This window lets a parallel red beam, 32 mm across, into a vacuum chamber. The beam must stay parallel, as a sensor below reads the shadow of a wafer's rim in it.

The window lies flat on the ledge of a PTFE centring ring. The ledge starts at 52.4 mm diameter and ends at the ring's wall, 60.2 mm across. Inside the ledge, an O-ring 44 x 3 mm seals against the window's lower face. From above, a rubber cushion ring of 5 mm cord, 52 mm in mean diameter, presses it down. The pocket in the lid will be cut to suit the thickness you choose.

One side sees 0.01 mbar, the other atmosphere: about 180 N downwards. It works at 15 to 60 °C without bake-out and is wiped with alcohol. We need 200 a year.

The thickness follows from the air load. Taken as a disc resting on the ledge's inner edge, at a radius of 26.2 mm, 6 mm of quartz sees 1.19 x 0.1 x (26.2/6)² = 2.3 MPa. I allow 7 MPa for polished quartz, and 3 mm would see 9.

It is a plain disc cut from polished quartz sheet. Two flat, parallel faces leave parallel rays parallel, and the polished lower face also serves the O-ring, so it needs no groove or step.

At 60 mm diameter it has 0.1 mm of play all round in the PTFE ring. PTFE jumps in size near 20 °C, so between 25 and 15 °C the ring shrinks by about 0.3 mm. It may then close on the glass, but is too soft to harm it. The edges have a 0.3 mm bevel against chipping. That leaves a band 3.5 mm wide resting on the ledge. The cushion presses almost straight above the ledge's inner edge, so it hardly bends the glass.

The model, in FreeCAD:

```python
"""Large window."""

import FreeCAD as App
import Part
from FreeCAD import Vector

glass_d = 60
glass_t = 6
GLASS_BEVEL = 0.3

glass = Part.makeCylinder(glass_d / 2, glass_t, Vector(0, 0, 0))
rims = [e for e in glass.Edges if isinstance(e.Curve, Part.Circle)]
glass = glass.makeChamfer(GLASS_BEVEL, rims)

result = glass
Part.show(result)
```
